This wall parts a laser cutter's smoky work bay from its electrical bay, and is the right jamb of lid, flaps and front door. Places are y/z: back from the cabinet's front, up from its underside.

Neighbours: front skin, y 1.2; rear wall, y 698.8; floor, z 2, with 20 mm rims; roof, z 608.8, dropping 40 over the front 120. The tube bay starts at y 562, above z 401.8; its front wall, the bulkhead, has a flange that runs 25 mm forward under the roof, down to z 607.6.

- Flap bolts, 12 x 5: 10.5/331, 689.5/331. Door pivot, M5: 10/35.
- Gas strut, M6, with a backing pad: 435/550; 104 N, 15 mm off the wall.
- Electrics plate, 6 kg, 10 mm behind the bay face: M4 at y 112 and 508, z 70 and 446.
- Lid switch, M3, adjustable 2 mm vertically: 151/564, 129/574.
- Cable grommets, 18 mm: 651/370, 533/40, 640/40, 530/540, 100/540, 33/170.
- Lamp, 22 mm: 440/500. Socket, M12: 552/327.

Yearly need: 400.

Smoke and stray beam must stay on one side and the wiring on the other, so the wall is a full sheet that follows floor, front, roof and tube bay. It is 1.2 mm DC01, laser-cut flat; one cutting program places the jamb's slots and all the mounting holes. Powder coating follows welding.

Its lower corners are notched to pass over the floor's rims, while the edge between them stands on the floor itself.

The slots for the flap bolts are 16 x 6 mm, which gives a 12 x 5 mm bolt 2 mm of play each way along the slot and 0.5 mm across it. The lid switch has upright slots 8 mm long for M3 screws, so it can be set to the lid after welding.

Four 7.1 mm holes take press-in standoffs for the electrics plate. The strut twists the sheet with 104 N x 15 mm = 1.6 N m; its 6.6 mm hole lies 59 mm under the welded roof edge, and the pad spreads the load.

CAD program (build123d, mm):

```python
"""Partition. Here z counts from the ground, and the cabinet's underside lies at z = 450; x = 0 is the face toward the work bay."""

from build123d import *

SHEET = 1.2
PLATE = 2
CLEAR = {3: 3.4, 4: 4.5, 5: 5.5, 6: 6.6, 8: 9}
STANDOFF_HOLE = 7.1
WELD_NUT_HOLE = {5: 7, 6: 8, 8: 10.5, 10: 12.5}
DEPTH = 700
BOTTOM, TOP = 450, 1060
KNEE, SLOPE_DEPTH = 1020, 120
ROOF = [(DEPTH, TOP), (SLOPE_DEPTH, TOP), (0, KNEE), (0, BOTTOM)]
FLOOR_TOP, FLOOR_RIM = BOTTOM + PLATE, 20
BULKHEAD_Y, BULKHEAD_FLANGE, SHELF = 562, 25, 853
LID_SKIRT = 30
LID_SWITCH_Y = 140
STRUT_FOOT = (435, 1000)
HINGE_GAP = 1
FLAP_HINGE_Z = 756
FLAP_HEIGHT = 48
FLAP_MID = HINGE_GAP + FLAP_HEIGHT / 2
DOOR_PIVOT = 10
FRONT_DOOR_LOW = 475
SIDE_DOOR_Y = 310
BOLT_SLOT = (16, 6)
BOLT_DEPTH = 10.5
DEVICE_HOLE = 22.3
GROMMET_HOLE, UNION_HOLE = 18, 12.5
PARTITION_PORTS = {"gantry": (651, 820), "lift": (533, 490), "fan": (640, 490), "lamp": (530, 990), "lid": (100, 990), "bed": (33, 620)}
WARNING_LAMP = (440, 950)
ROTARY_SOCKET = (552, 777)
PANEL_Z = 708
PANEL_SCREWS = (396, 376)
CUT = Mode.SUBTRACT


def pair(span, mid=0):
    return [mid - span / 2, mid + span / 2]


def grid(us, vs):
    return [(u, v) for u in us for v in vs]


def outline(points):
    """A polygon; a third number rounds that corner."""
    turning = sum(a[0] * b[1] - b[0] * a[1] for a, b in zip(points, [*points[1:], points[0]]))
    with BuildSketch() as sketch:
        Polygon(*[p[:2] for p in (points if turning > 0 else points[::-1])], align=None)
        for u, v, radius in (p for p in points if len(p) == 3):
            fillet(sketch.vertices().sort_by_distance((u, v, 0))[0], radius)
    return sketch.sketch


def circles(points, d):
    with BuildSketch() as sketch:
        with Locations(*points):
            Circle(d / 2)
    return sketch.sketch


def rectangles(points, width, height, radius=0):
    with BuildSketch() as sketch:
        with Locations(*points):
            RectangleRounded(width, height, radius) if radius else Rectangle(width, height)
    return sketch.sketch


def slots(points, length, width, angle=0):
    with BuildSketch() as sketch:
        with Locations(*points):
            SlotOverall(length, width, rotation=angle)
    return sketch.sketch


def shifted(points, distance):
    """The line through the points, moved to its left."""
    ways = [(Vector(b[:2]) - Vector(a[:2])).normalized() for a, b in zip(points, points[1:])]
    moved = []
    for p, a, b in zip(points, [ways[0], *ways], [*ways, ways[-1]]):
        mitre = (a + b) * (distance / (1 + a.dot(b)))
        moved.append((p[0] - mitre.Y, p[1] + mitre.X))
    return moved


def pad(axis, sketch, start, end, mode=Mode.ADD):
    """Extrudes a sketch between two stations of an axis. The sketch is in y, z for "x"; x, z for "y"; x, y for "z"."""
    plane, way = {"x": (Plane.YZ, Vector(1, 0, 0)), "y": (Plane.XZ, Vector(0, 1, 0)), "z": (Plane.XY, Vector(0, 0, 1))}[axis]
    extrude(Pos(way * min(start, end)) * (plane * sketch), abs(end - start), dir=way, mode=mode)


def pocket(axis, sketch, start, end):
    pad(axis, sketch, start, end, CUT)


def drill(axis, points, d, start, end):
    pocket(axis, circles(points, d), start, end)


def under_roof(inset=SHEET):
    """The two bends of the roof line, top first, on a line that lies inside it."""
    return [(*p, SHEET) for p in shifted(ROOF, inset)[1:3]]


FRONT_PIVOT = (DOOR_PIVOT, FRONT_DOOR_LOW + DOOR_PIVOT)
FLAP_BOLT_Z = FLAP_HINGE_Z + FLAP_MID
PANEL_HOLES = grid(pair(PANEL_SCREWS[0], SIDE_DOOR_Y), pair(PANEL_SCREWS[1], PANEL_Z))
LID_SWITCH_Z, LID_SWITCH_SCREWS = TOP - LID_SKIRT - 11, [(-11.1, -5.15), (11.1, 5.15)]  # microswitch V3


def under_bulkhead_and_roof():
    """The upper edge of an inner wall, from the bulkhead forward."""
    flange = BULKHEAD_Y - BULKHEAD_FLANGE - 1
    return [(BULKHEAD_Y, TOP - 2 * SHEET, 2), (flange, TOP - 2 * SHEET), (flange, TOP - SHEET), *under_roof()]


inside, rim, rear = SHEET + 2 * PLATE, BOTTOM + FLOOR_RIM + 1, DEPTH - SHEET
with BuildPart() as part:
    pad("x", outline([(SHEET, rim), (inside, rim), (inside, FLOOR_TOP), (DEPTH - inside, FLOOR_TOP), (DEPTH - inside, rim), (rear, rim),
                      (rear, SHELF - SHEET), (BULKHEAD_Y, SHELF - SHEET), *under_bulkhead_and_roof()]), 0, SHEET)
    pocket("x", rectangles([(BOLT_DEPTH, FLAP_BOLT_Z), (DEPTH - BOLT_DEPTH, FLAP_BOLT_Z)], *BOLT_SLOT[::-1]), 0, SHEET)
    drill("x", [FRONT_PIVOT], WELD_NUT_HOLE[5], 0, SHEET)
    drill("x", [STRUT_FOOT], CLEAR[6], 0, SHEET)
    drill("x", PANEL_HOLES, STANDOFF_HOLE, 0, SHEET)
    drill("x", [WARNING_LAMP], DEVICE_HOLE, 0, SHEET)
    drill("x", PARTITION_PORTS.values(), GROMMET_HOLE, 0, SHEET)
    drill("x", [ROTARY_SOCKET], UNION_HOLE, 0, SHEET)
    pocket("x", slots([(LID_SWITCH_Y - u, LID_SWITCH_Z + v) for u, v in LID_SWITCH_SCREWS], 8, CLEAR[3], 90), 0, SHEET)  # the switch is set to the lid

result = part.part
```
